In the upper frame of a patrol robot, a rung joins two aluminium uprights lengthwise and bears one edge of an equipment tray. The uprights are 25 mm square tubes with 2 mm walls, and their facing sides are 137.5 mm either way from the rung's middle. The tray rests on top and is held by M5 screws 120 mm either way, which are undone in service. It weighs under 5 kg and rests on two rungs. A 300 N knock on the robot's mast racks the frame and puts about 15 N m into each end of the rung. It stays dry under the body. Four a robot come to 200 a year.

Racking is the load that counts; half a tray's weight is small beside it. A 25 × 25 × 2 mm tube has a section modulus of about 1,300 mm³, so 15 N m gives 12 MPa, low even for 6063 softened by welding. The same tube as the uprights also brings the sides flush, which makes for simple welds, and keeps one size of stock.

It is sawn square to 275 mm, the gap between the uprights. The 2 mm wall is too thin for an M5 thread that is undone often, so two 7 mm holes in the top take rivet nuts, drilled in a jig at 240 mm centres. Welding closes both ends of the tube, and these holes let the hot air out meanwhile. The nuts go in afterwards.

The model, in build123d:

```python
"""Rung."""

import math
from collections import namedtuple
from build123d import *

UP = (0, 0, 1)
DOWN = (0, 0, -1)
ON_BASE = (Align.CENTER, Align.CENTER, Align.MIN)
PITCH = {3: 0.5, 4: 0.7, 5: 0.8, 6: 1, 8: 1.25}
CLEAR = {3: 3.4, 4: 4.5, 5: 5.5, 6: 6.6, 8: 9}
ACCESS = {5: 10, 6: 12}  # lets a screw's head through a box section's far wall
EDGE_BREAK = 0.3  # on the open cut edges of pieces too long for the tumbler
BOND = 0.05  # glue line
BUSH_GRIP = 0.9
Drilling = namedtuple("Drilling", "at along d depth kind sink", defaults=("drill", 0))


def circle(across, count, start=0):
    return [(across / 2 * math.cos(a), across / 2 * math.sin(a)) for k in range(count) for a in [math.radians(start + 360 * k / count)]]


def holes(points, z, along, d, depth, kind="drill", sink=0):
    return [Drilling((x, y, z), along, d, depth, kind, sink) for x, y in points]


WALL = 3
ROOF_Z = 950
WING_TAIL = 148
WING_DRAFT = 3
CLEAT = (20, 36, 30)
BUMPER_T = 6
BUMPER_BOLTS_X = (356, 376)
MAST_W = 80
HEAD_WALL = 3
RAIL, RAIL_Y, RAIL_Z, RAIL_X = (40, 40, 2, 4), 105, 383, (-325, 343)  # tubes: wide, high, wall, corner
RAIL_TOP = RAIL_Z + RAIL[1]
CROSS = (50, 30, 2, 3)
CROSS_HALF = 250
TUB_BOLTS_Y = (-180, -50, 50, 180)
SCREW_PAD = (22, 30, 8)
BRACKET_Y = 230
ARM = (30, 20, 2, 3)
ARM_HALF = 388
ARM_TUB_X = 126
ARM_CABLE_X = 100
ARM_CABLE_Y = 7.5
ARM_SIDE_X = 330
CLEAT_TAIL_X = WING_TAIL + WALL + CLEAT[0] / 2 - BUMPER_T * math.tan(math.radians(WING_DRAFT)) + BOND
FOOT_BAR, FOOT_BAR_BOLT_X = (410, 40, 10), 188
TUBE = (25, 25, 2, 0)
UPRIGHT_X = 150
TOP_Z = 905
FOOT_BAR_Z = RAIL_TOP + SCREW_PAD[2]
UPRIGHT_Z = FOOT_BAR_Z + FOOT_BAR[2]
UPRIGHT_L, RUNG_L, CROSS_RUNG_L = TOP_Z - UPRIGHT_Z, 2 * UPRIGHT_X - TUBE[0], 2 * RAIL_Y - TUBE[0]
TOP_PLATE = (386, 254, 8)
MAST_PLATE = (96, 96, 8)
STOOL = (MAST_W, MAST_W, HEAD_WALL, 0)
STOOL_L = ROOF_Z - WALL - MAST_PLATE[2] - TOP_Z - TOP_PLATE[2]
TRAY_BOLT_X = 120
GROMMET = (3, 8, 10.5, BUSH_GRIP)
RIVET_NUT = (5, 7, -12, 0)
CABLE_CLIP_Z = 740
PANEL_BOLT_X = 305


def wall_bolts(section, places, d, edge_break=0):
    """Holes for screws that clamp a box section's top wall from inside, so that they can't crush it."""
    points, half, deep = [(x, 0) for x in places], section[1] / 2, section[2] + 1
    return holes(points, half, DOWN, CLEAR[d], deep) + holes(points, -half, UP, ACCESS[d], deep, sink=ACCESS[d] + 2 * edge_break if edge_break else 0)


RAIL_HOLES = holes(circle(2 * FOOT_BAR_BOLT_X, 2) + [(PANEL_BOLT_X, 0)], RAIL[1] / 2, DOWN, CLEAR[8], RAIL[2] + 1)  # room for tap and screw under the pads
CROSS_HOLES = wall_bolts(CROSS, TUB_BOLTS_Y, 6) + [Drilling((x, -CROSS[0] / 2, 0), (0, 1, 0), CLEAR[8], CROSS[2] + 1) for x in (-BRACKET_Y, BRACKET_Y)]
ARM_HOLES = [h for s in (-1, 1) for h in wall_bolts(ARM, [s * x for x in (ARM_TUB_X, *BUMPER_BOLTS_X)], 6, EDGE_BREAK) + wall_bolts(ARM, [s * CLEAT_TAIL_X], 5, EDGE_BREAK)
             + holes([(s * ARM_CABLE_X, -ARM_CABLE_Y)], ARM[1] / 2, DOWN, GROMMET[1], ARM[2] + 1)]
ARM_HOLES += [Drilling((ARM_SIDE_X, -ARM[0] / 2, 0), (0, 1, 0), GROMMET[1], ARM[2] + 1)]
RUNG_HOLES = holes(circle(2 * TRAY_BOLT_X, 2), TUBE[1] / 2, DOWN, RIVET_NUT[1], TUBE[2] + 1)
VENT_HOLE = holes([(0, 0)], -TUBE[1] / 2, UP, 4, TUBE[2] + 1)
UPRIGHT_HOLES = holes([(CABLE_CLIP_Z - UPRIGHT_Z - UPRIGHT_L / 2, 0)], -TUBE[1] / 2, UP, RIVET_NUT[1], TUBE[2] + 1)  # it is the vent while the frame is welded
DUCT = (110, 54, 1.5, 4)
DUCT_Z = (215, 290, 730)


def drill(table):
    """Cuts drilled, reamed, countersunk and tapped holes; a blind thread's core hole goes three pitches deeper."""
    for hole in table:
        with Locations(Plane(origin=hole.at, z_dir=hole.along)):
            Cylinder(hole.d / 2, hole.depth, align=ON_BASE, mode=Mode.SUBTRACT)
            if hole.kind == "tap":
                Cylinder((hole.d - PITCH[hole.d]) / 2, hole.depth + 3 * PITCH[hole.d], align=ON_BASE, mode=Mode.SUBTRACT)
            if hole.sink:
                Cone(hole.sink / 2, 0, hole.sink / 2, align=ON_BASE, mode=Mode.SUBTRACT)


def make_tube(section, x0, x1, table=()):
    """A length of box section along x."""
    wide, high, wall, corner = section
    with BuildPart() as tube:
        with BuildSketch(Plane.YZ.offset(x0)):
            if corner:
                RectangleRounded(wide, high, corner)
                RectangleRounded(wide - 2 * wall, high - 2 * wall, corner - wall, mode=Mode.SUBTRACT)
            else:
                Rectangle(wide, high)
                Rectangle(wide - 2 * wall, high - 2 * wall, mode=Mode.SUBTRACT)
        extrude(amount=x1 - x0)
        drill(table)
    return tube.part


TUBES = {
    "rail": (RAIL, *RAIL_X, RAIL_HOLES),
    "cross_member": (CROSS, -CROSS_HALF, CROSS_HALF, CROSS_HOLES),
    "bumper_arm": (ARM, -ARM_HALF, ARM_HALF, ARM_HOLES),
    "upright": (TUBE, -UPRIGHT_L / 2, UPRIGHT_L / 2, UPRIGHT_HOLES),
    "rung": (TUBE, -RUNG_L / 2, RUNG_L / 2, RUNG_HOLES),
    "cross_rung": (TUBE, -CROSS_RUNG_L / 2, CROSS_RUNG_L / 2, VENT_HOLE),
    "mast_stool": (STOOL, 0, STOOL_L, []),
    "air_duct": (DUCT, *DUCT_Z[1:], []),
}

result = make_tube(*TUBES['rung'])
```
